A cover, please, for the angle sensor on a small robot joint. It keeps fingers and dust off the board and stops its plug working loose.

The housing is 56 mm across. The board, 22 × 11 × 1.6 mm with corners of radius 1.3 and the long side across the joint's axis, lies on a flat 26 mm from that axis. Take the board's middle as datum, z along the joint towards its output. Two screw heads, 3 across and 1.6 high, sit on the board 17 apart. The plug is about 9 wide, rises about 4.6 above the flat and ends at z = +4.7; its wires leave towards the output. On that side, as far as z = +9, the housing has a shallower flat, 27.4 mm from the axis.

The housing has M2 threads at ±35° round from the board's middle, at z = 0. Don't touch the board, because it is calibrated. Stay within 5.5 mm of the housing's surface and within z = ±10. The part must insulate. Six a year.

The cover must insulate, follow a cylinder and hold small steps inside. It is milled from acetal, since six a year don't pay for a mould.

It is an arch 14 mm wide and 4.5 mm thick over ±27°, running down to ears 2.3 mm thick that end at ±41°. The ears take two countersunk M2 screws at ±35°, so the cover comes off without touching the board.

Inside, the pocket is stepped to follow what lies beneath: 2.0 mm above the flat over the board, 3.5 over the screw heads and 5.0 over the plug. That leaves about 1.1 mm of roof at the thinnest place.

The wires get a channel, 9.6 wide and open towards the output. Its roof lies 3.8 above the board's flat, which leaves 2.4 over the housing's shallower one. The plug's deeper pocket stops at z = 5.0, so a 1.2 mm step stands 0.3 mm behind the plug and keeps it from backing out. All the pockets' corners have a radius of 0.5 mm, which a 1 mm cutter leaves. At 1.3 mm, like the board's own, those at the step would cut 0.1 mm into a square-cornered plug 9 wide; at 0.5 they clear it by 0.2 mm.

CAD program (build123d, mm):

```python
"""Small sensor cover. The origin lies on the joint's axis, level with the board's middle; x points out through the board, z towards the output."""

from math import cos, radians, sin
from types import SimpleNamespace as Sizes
from build123d import *

CLEAR = {1.6: 1.8, 2: 2.4, 2.5: 2.9, 3: 3.4, 4: 4.5, 5: 5.5, 6: 6.6, 8: 9}  # ISO 273 medium
HEAD = {1.6: 3, 2: 3.8, 2.5: 4.5, 3: 5.5, 4: 7, 5: 8.5, 6: 10, 8: 13}  # ISO 4762
SINK_M2 = 4.5  # head of an ISO 10642 M2
DEEP_GROOVE = Sizes(w=5, ring_t=1.45, shield=0.3, shoulder=1)  # ball bearings 6800 and 6802
LEAD = 0.4  # lead-in chamfers
CARRIER_T = 2  # flange, motor plate and pilot of the motor carrier
COUPLING = Sizes(lip=0.8, gap=0.4, tip=1.8, play=0.05)  # lip behind its bearing, air behind that, end past the wave generator
BEARING_W = 6
SEAL_SEAT = Sizes(mouth=0.3, groove=1.1, w=0.9, land=0.6)  # plain mouth and groove over the nut's diameter; the groove's width, and the land above it
CLAMP_T = 2
BOARD_L, BOARD_W, BOARD_T, BOARD_M, BOARD_PITCH = 22, 11, 1.6, 1.6, 17  # the sensor board and its two screws
TRACK_Y = 1.5  # the scale's track lies this far above the board's middle, the index track as far below
INDEX = Sizes(cube=2, x=5.2, lead=3)  # magnet; its switch from the board's middle; degrees short of the switch at the end of the range
FLAT_DEEP = 2
COVER_W, COVER_ANGLE = 14, 27
COVER_EAR = Sizes(t=2.3, angle=41, screw=35, root=2)  # the lower ends that take its screws
COVER_ROOMS = ((BOARD_L + 0.6, BOARD_T + 0.4, 0), (BOARD_PITCH + HEAD[BOARD_M] + 0.6, BOARD_T + BOARD_M + 0.3, 0), (9.6, BOARD_T + 2.2, 6), (9.6, BOARD_T + 3.4, -0.65))
COVER_R = 0.5  # corners of those rooms; they clear a square-cornered plug


def joint_sizes(**given):
    j = Sizes(**given)
    j.mount = j.spline_w + CARRIER_T  # from the spline's seat back to the carrying link
    j.rim_d = j.spline_d + 3
    j.hub_z = -j.spline_w - j.hub_out  # back of the wave generator
    j.cup_stack = j.boss_t + CLAMP_T
    number, bore, outside = j.input_bearing
    j.input = Sizes(name=f"{j.name} input", number=number, d=bore, od=outside, z=j.hub_z - DEEP_GROOVE.w, nut_d=outside + 1, nut_t=j.hub_out - 0.8,
                    inner_land=bore + 2 * DEEP_GROOVE.shoulder, outer_land=outside - 2 * DEEP_GROOVE.shoulder)
    j.motor_z = j.input.z - COUPLING.lip - COUPLING.gap - CARRIER_T
    j.brake_z = j.motor_z - j.gear_l
    j.motor_end = j.brake_z - j.brake_l - j.motor_l
    j.nut_z = j.bearing_z + 2 * BEARING_W
    j.nut_d = j.bearing_od + 1
    j.shaft_top = j.nut_z + 2
    j.flange_z = j.face - j.flange_t
    j.top = j.flange_z - 0.5
    j.seal_z = j.top - SEAL_SEAT.land - SEAL_SEAT.w
    j.nut_t = j.seal_z - j.nut_z
    j.inner_land = j.bearing_d + 2 * j.ring_t  # shoulders touch one bearing ring only
    j.outer_land = j.bearing_od - 2 * j.ring_t + 0.8
    j.scale_bore = j.inner_land - 1
    j.scale_seat = j.scale_bore - 0.06
    j.scale_z = j.bell_z + INDEX.cube
    j.sensor_z = j.scale_z + j.scale_w / 2 - TRACK_Y
    j.flat = j.d / 2 - FLAT_DEEP
    j.hole_angles = [j.first_hole + 360 * k / j.spline_holes for k in range(j.spline_holes)]
    j.keeper_angles = [j.hole_angles[k] for k in j.keepers]
    j.mount_angles = [a for a in j.hole_angles if a not in j.keeper_angles]
    return j


SMALL = joint_sizes(
    name="Small", d=56, neck=None, face=34, flange_d=57, flange_t=4, link_pcd=51, link_m=2.5, dowel=2.5, floor=2, cover_t=4.5,
    ratio=100, spline_d=50, spline_w=6, step_d=38, step_l=2, spline_pcd=44, spline_holes=8, first_hole=0, keepers=(0, 4),  # cup set CSG-14-2A
    pitch_d=35.6, cup_l=17.5, boss_d=23, boss_t=2.4, cup_bore=11, cup_pcd=17, cup_m=4, pin_pcd=18.5, hub_d=14, hub_l=18.5, hub_out=5, input_bearing=(6800, 10, 19),
    bearing_d=40, bearing_od=50, ring_t=1.6, ball=2.6, balls=30, bearing_z=13, web_t=5.5, cup_room=38,
    scale_d=47.1, bell_z=6.2, scale_w=4, shaft_pcd=30, shaft_m=3, shaft_screws=6, recess_d=20, shaft_floor=23.5,
    pilot_d=32, can_d=23, gear_d=16, gear_l=28, gear_boss=6, gear_pcd=12, gear_shaft=3, gear_shaft_l=10,
    brake_l=0, motor_d=17, motor_l=16, encoder_l=3, rated=14, peak=20, amps=0.06)  # torques and current


def ring(pcd, angles):
    """Points on a bolt circle: at the given angles, or so many evenly spaced."""
    angles = [360 * k / angles for k in range(angles)] if isinstance(angles, int) else angles
    return [(pcd / 2 * cos(radians(a)), pcd / 2 * sin(radians(a))) for a in angles]


def radial(r, angle, z):
    """A place on a cylinder, looking outward."""
    return Rot(0, 0, angle) * Pos(r, 0, z) * Rot(0, 90, 0)


def nearest(sketch, *points):
    return [sketch.vertices().sort_by_distance((*p, 0))[0] for p in points]


def cover_screws(j, r):
    return [radial(r, a, j.sensor_z) for a in (-COVER_EAR.screw, COVER_EAR.screw)]


def sector(bore, outside, start, end):
    """Part of a ring, under half a turn."""
    with BuildSketch() as sketch:
        Circle(outside / 2)
        Circle(bore / 2, mode=Mode.SUBTRACT)
        Polygon((0, 0), *ring(2 * outside, (start, (start + end) / 2, end)), align=None, mode=Mode.INTERSECT)
    return sketch.sketch


def cover_outline(j):
    ear_d = j.d + 2 * COVER_EAR.t
    with BuildSketch() as sketch:
        add(sector(j.d, j.d + 2 * j.cover_t, -COVER_ANGLE, COVER_ANGLE))
        add(sector(j.d, ear_d, -COVER_EAR.angle, COVER_EAR.angle))
        fillet(nearest(sketch, *ring(ear_d, (-COVER_ANGLE, COVER_ANGLE))), COVER_EAR.root)
    return sketch.sketch


j = SMALL

with BuildPart() as part:
    extrude(cover_outline(j), amount=COVER_W / 2, both=True)
    for width, height, way_out in COVER_ROOMS:  # the wires' room is open toward the output
        with BuildSketch(Plane.YZ):
            with Locations((0, way_out / 2)):
                RectangleRounded(width, BOARD_W + 0.3 + way_out, COVER_R)
        extrude(amount=j.flat + height, mode=Mode.SUBTRACT)
    with Locations((0, 0, -j.sensor_z)), Locations(*cover_screws(j, j.d / 2 + COVER_EAR.t + LEAD)):
        CounterSinkHole(CLEAR[2] / 2, SINK_M2 / 2 + LEAD, counter_sink_angle=90)

result = part.part
```
